In a strapped-on leg joint, a slim crossed roller bearing must be held in its sleeve by the outer ring. Datum: joint axis z, outward positive.

- The bearing's outer ring is 51 mm outside, with its face at z -6. The sleeve around it is 54 mm outside and ends at z -6.2. Its flange, from z -9 down, has six M2.5 threads on a 58 mm circle from 0 degrees. Over the flange lies a lip of the plastic frame, with its top at z -6.3.
- A detachable drive comes down to z -4, so nothing may stand above that.
- The inner ring and its own 43.5 mm retainer turn inside.
- Six bushes and pads, up to 8 mm across, stand at 34 mm radius, at 30 degrees and every 60 after.
- The leg tilts the joint with 15 N m.
- 80 a year.

There are just 2 mm between bearing and drive, so the clamp is a flat ring of that thickness, turned from hardened 17-4PH stainless steel. It touches the bearing and stands 0.2 mm off the sleeve's end and 0.3 mm off the frame's lip, so that the screws' whole pull goes into the bearing ring. In aluminium it would not, as the sum below shows.

The tilt loads the worst screw with about 2 × 15 / (6 × 0.029) = 172 N, which M2.5 carries easily. The heads are countersunk to stay below z -4.

The ring is of steel because aluminium is too soft at this thickness. To hold the bearing down against the tilt at its own edge, 25.5 mm out, each screw must pull with more than 2 × 15 / (6 × 0.0255) = 196 N, say 250 N, and it pulls 3.5 mm outside the bearing's edge. That rolls the ring with 6 × 250 × 3.5 / 2π = 836 N mm. With a mean width of about 6.5 mm (I = 6.5 × 2³ / 12 = 4.3 mm⁴) and a mean radius of 27.5 mm, aluminium would yield to it by 836 × 27.5 / (71 000 × 4.3) = 0.075 rad, and the rim, 7 mm out, would sink 0.53 mm. It would land on the lip after 0.3 mm, and the plastic would then take part of the pull. The steel (197 000 N/mm²) yields by only 836 × 27.5 / (197 000 × 4.3) = 0.027 rad, so the rim sinks 0.19 mm and stays clear. The price is weight: 19 g, where aluminium would weigh 7 g. Countersunk heads rub on a cone, which raises the usual torque factor of 0.2 to about 0.27, so the screws are to be tightened to 0.27 × 2.5 × 250 = 169 N mm, and no more.

A 47.5 mm bore leaves 2 mm all round the turning retainer. Outside, the ring reaches 65 mm for metal beyond the screws. That would run into the bushes and pads, so six 12 mm scallops go round them. They fall midway between screws, and leave the ring 4.25 mm wide at their deepest points.

The part in CadQuery (millimetres):

```python
"""Outer clamp."""

import math
import cadquery as cq

FACE_Z = -4  # the drive's face, and the floor of its seat in the frame
M25_CLEAR = 2.9
LOCATING_PIN_RADIUS, LOCATING_PIN_ANGLES = 34, (90, 210, 330)  # the bushes take these pins
SEAT_PAD_ANGLES = (30, 150, 270)
OUTER_SHOULDER_D = 47.5
CLAMP_T = 2  # all the room there is, hence hardened 17-4PH stainless steel: aluminium would roll on to the frame's lip
CLAMP_OD, CLAMP_PCD, CLAMP_BOLTS, SCALLOP_D = 65, 58, 6, 12


def polar(radius, degrees):
    return radius * math.cos(math.radians(degrees)), radius * math.sin(math.radians(degrees))


PIVOT_TOP = FACE_Z - CLAMP_T
SCALLOP_ANGLES = sorted(LOCATING_PIN_ANGLES + SEAT_PAD_ANGLES)
SMALL_SINK_D = 5.7

clamp = (
    cq.Workplane("XY", origin=(0, 0, PIVOT_TOP))
    .circle(CLAMP_OD / 2)
    .circle(OUTER_SHOULDER_D / 2)
    .extrude(CLAMP_T)
)
clamp = clamp.faces(">Z").edges(cq.selectors.RadiusNthSelector(-1)).chamfer(0.3)
clamp = clamp.faces(">Z").edges(cq.selectors.RadiusNthSelector(0)).chamfer(1)

clamp = (
    clamp.faces(">Z")
    .workplane(origin=(0, 0, FACE_Z))
    .pushPoints([polar(LOCATING_PIN_RADIUS, angle) for angle in SCALLOP_ANGLES])
    .hole(SCALLOP_D)
    .faces(">Z")
    .workplane(origin=(0, 0, FACE_Z))
    .polarArray(CLAMP_PCD / 2, 0, 360, CLAMP_BOLTS)
    .cskHole(M25_CLEAR, SMALL_SINK_D, 90)
)

result = clamp
```
